Your part is the fixed core of a drone's outrunner motor: it carries the winding and the shaft's bearings. Heights are from the four bosses it stands on.

- Housing: bosses on a 106 mm circle at 60, 120, 240 and 300°, each with an M5 screw from below whose tip reaches height 6. Round them is a recess 114 mm across and 2 mm deep; the housing is 120 mm across.
- Stator: bore 44 mm, from height 12 to 34, bonded.
- Bearings: two 6003 (17 x 35 x 10), at heights 2 to 12 and 30 to 40. The lower takes the thrust; a wave washer, 1.7 mm high when fitted, preloads the upper from below.
- Three 6 mm phase pins in 7.4 mm insulating sleeves pass down into the speed controller's open sockets, 6 mm below the bosses. They stand in a straight row, 11 mm apart, with the middle one 30 mm from the axis at 180° and the row square to that radius.

The rotor pulls up with 470 N and twists with 22 N·m at peak. Soot and rain. 800 a year.

Bearings, stator and housing share one axis, so I turn this from 6061 bar and drill the holes afterwards.

The foot is a 6 mm disc, tapped right through for the four M5 screws. A 113.9 mm spigot centres it in the recess. The 120 mm flange stands 0.3 mm clear of the housing's rim, so the disc seats at the level of the bosses, where the screws pull, and not on the rim.

A tower rises to height 40, with a shoulder at 12 for the stator. The lower bearing is pressed into a K7 seat, and its outer ring pushes up against an inner shoulder, which takes the 470 N. The upper seat is H7, so that ring can slide on its wave washer. Between them the bore narrows to 29 mm. The tower wall round the upper bearing is about 4.5 mm.

Three 8 mm holes pass the sleeved pins. They leave a gap of 0.3 mm round each sleeve, and if it stays open, rain and soot reach the controller's live sockets. So once the stator is bonded, I fill these gaps from below with neutral-cure silicone, flush with the foot, and let it cure before the motor goes on to its housing. Paint covers the outside, with the fits masked.

CAD program (CadQuery, mm):

```python
"""Stator base. Its foot stands on the bosses at z = 56, so a height in the brief is z - 56."""

import math
import cadquery as cq

HOUSING_R = 60
HOUSING_TOP = 58
REBATE_R, BASE_Z, BASE_TOP = 57, 56, 62
FLANGE_Z = HOUSING_TOP + 0.3  # the flange stands clear of the housing's rim, so that the foot seats at the level of the bosses
BOSS_CIRCLE = 53
BOSSES = [(BOSS_CIRCLE * math.cos(math.radians(a)), BOSS_CIRCLE * math.sin(math.radians(a))) for a in (60, 120, 240, 300)]
PHASES = [(-30, y) for y in (-11, 0, 11)]
PHASE_HOLE = 8  # the gap of 0.3 round each pin's sleeve is filled with silicone, against rain and soot
BEARING_D = 35
BEARING_W = 10
BEARING_Z, BEARING_SEAT, FLOATING_SEAT = (58, 86), BEARING_D / 2 - 0.005, BEARING_D / 2 + 0.01  # K7 below; H7 above, where the outer ring floats on a wave washer
WAVE_BORE = 29
WAVE_H = 1.7
TOWER_R = 22
TOWER_TOP = 96
STATOR_Z = 68
BASE_OUTSIDE = [(BASE_Z, REBATE_R - 0.5), (BASE_Z + 0.45, REBATE_R - 0.05), (FLANGE_Z, REBATE_R - 0.05), (FLANGE_Z, HOUSING_R), (BASE_TOP, HOUSING_R), (BASE_TOP, TOWER_R + 3),
                (STATOR_Z, TOWER_R + 3), (STATOR_Z, TOWER_R - 0.03), (TOWER_TOP - 0.5, TOWER_R - 0.03), (TOWER_TOP, TOWER_R - 0.53)]
BASE_INSIDE = [(BASE_Z, BEARING_D / 2 + 0.5), (BASE_Z + 0.5, BEARING_SEAT), (BEARING_Z[0] + BEARING_W, BEARING_SEAT), (BEARING_Z[0] + BEARING_W, WAVE_BORE / 2),
               (BEARING_Z[1] - WAVE_H, WAVE_BORE / 2), (BEARING_Z[1] - WAVE_H, FLOATING_SEAT), (TOWER_TOP - 0.5, FLOATING_SEAT), (TOWER_TOP, BEARING_D / 2 + 0.5)]


def turned(outside, inside):
    """A body of revolution from two rows of (place, radius)."""
    profile = [(r, z) for z, r in outside + inside[::-1]]
    return cq.Workplane("XZ").polyline(profile).close().revolve(360, (0, 0, 0), (0, 1, 0))


base = (
    turned(BASE_OUTSIDE, BASE_INSIDE)
    .copyWorkplane(cq.Workplane("XY", origin=(0, 0, BASE_TOP)))
    .pushPoints(BOSSES)
    .hole(2 * 2.5, BASE_TOP)
    .pushPoints(PHASES)
    .hole(PHASE_HOLE, BASE_TOP)
)

result = base
```
